Background: the outlet of a transformer's drain valve is closed between visits by a cap. It is the second barrier behind the valve's own seat, and comes off when a hose is connected.
- The outlet is an outside thread M22 × 1.5 that stands 13 mm out of a flat hexagonal face, 32 mm across flats. It is of brass, and its end is a flat ring, 17 mm inside and 19.8 mm outside.
- A rubber disc, 22 mm across and 3 mm thick, is supplied to seal on the outlet's end. It should be squeezed by about 0.5 mm, and the cap must not be able to crush it.
- Fitted and removed with the fingers.
- Holds oil at up to 35 kPa if the seat leaks.
- Stands outdoors in rain and sun.
- 600 a year.

Squeeze is what sets this cap's depth. The outlet is 13 mm long and the disc should end at 2.5 mm, so the inside is 15.5 mm deep. The cap's mouth then meets the hexagonal face just as the disc has lost 0.5 mm, and further turning cannot crush it.

The last 3 mm of the thread are relieved to 22.5 mm. That gives the threading tool its run-out and leaves a seat in which the 22 mm disc lies flat.

The load is small: 35 kPa on a 22 mm circle is 13 N. A 3 mm roof and a 26 mm outside, 2 mm beyond the thread, are ample. I turn it from brass bar, which machines quickly and needs no coat. Aluminium would be lighter, but its bare thread would corrode against the brass outlet in the rain and seize. The top edge is rounded by 2 mm for the fingers.

The outside is knurled, because a smooth one falls short. Squeezing the disc on the outlet's end takes about 70 N, and so roughly 0.4 Nm to turn the cap; oily fingers that pinch a smooth 26 mm round with 40 N get 0.15 × 40 N × 26 mm, or 0.16 Nm. So a straight knurl of 1 mm pitch runs round the cap from 1 to 16 mm above the mouth: 80 grooves, 0.4 mm deep, with flanks at 45 degrees. Skin sinks into them, and such a flank holds at least as much sideways as presses on it. I reckon that half the pinch bears on the flanks, which gives 0.5 × 40 N × 26 mm, or 0.52 Nm. The grooves leave 1.35 mm of wall at the thread's relief, still ample. The knurl is rolled before the inside is bored, so that the wheel can't press the thin wall in.

The part in FreeCAD (millimetres):

```python
"""Spout cap."""

import FreeCAD as App
import Part
from FreeCAD import Vector

CAP_ROOF = 3
SPOUT_THREAD = 22
SPOUT_CAP_D = 26
SPOUT_CAP_L = 18.5
EDGE = 0.5
UNDERCUT_W = 3
NUT_UNDERCUT = 0.5
KNURL_TEETH = 80  # 1 mm pitch
KNURL_DEPTH = 0.4
KNURL_Z = (1, 16)


def barrel(d, z0, z1):
    """A round length on the z axis."""
    return Part.makeCylinder(d / 2, abs(z1 - z0), Vector(0, 0, min(z0, z1)))


def rims(shape, d, z):
    """The round edges (d, z) about the z axis of the shape."""
    return [edge for edge in shape.Edges
            if isinstance(edge.Curve, Part.Circle)
            and abs(edge.Curve.Radius - d / 2) < 0.01
            and (edge.Curve.Center - Vector(0, 0, z)).Length < 0.01]


def blind_thread(shape, d, mouth, floor):
    """A fine inside thread that ends in an undercut."""
    undercut_w = UNDERCUT_W if mouth > floor else -UNDERCUT_W
    shape = shape.cut(barrel(d, mouth, floor))
    shape = shape.cut(barrel(d + NUT_UNDERCUT, floor, floor + undercut_w))
    shape = shape.removeSplitter()
    return shape.makeChamfer(EDGE, rims(shape, d, mouth))


def knurl(shape, d, z0, z1):
    """Straight grooves round the outside, with flanks at 45 degrees; rolled before the inside is bored."""
    root = d / 2 - KNURL_DEPTH
    reach = KNURL_DEPTH + 0.05  # a little past the surface
    corners = [Vector(root, 0, z0), Vector(root + reach, -reach, z0),
               Vector(root + reach, reach, z0), Vector(root, 0, z0)]
    groove = Part.Face(Part.makePolygon(corners)).extrude(Vector(0, 0, z1 - z0))
    grooves = []
    for k in range(KNURL_TEETH):
        turned = groove.copy()
        turned.rotate(Vector(0, 0, 0), Vector(0, 0, 1), (k + 0.5) * 360 / KNURL_TEETH)
        grooves.append(turned)
    return shape.cut(Part.makeCompound(grooves))


d = SPOUT_CAP_D
height = SPOUT_CAP_L
thread_d = SPOUT_THREAD
rounding = 2

cap = barrel(d, 0, height)
cap = cap.makeFillet(rounding, rims(cap, d, height))
cap = cap.makeChamfer(EDGE, rims(cap, d, 0))
cap = blind_thread(cap, thread_d, 0, height - CAP_ROOF)
cap = knurl(cap, d, *KNURL_Z)

result = cap
Part.show(result)
```
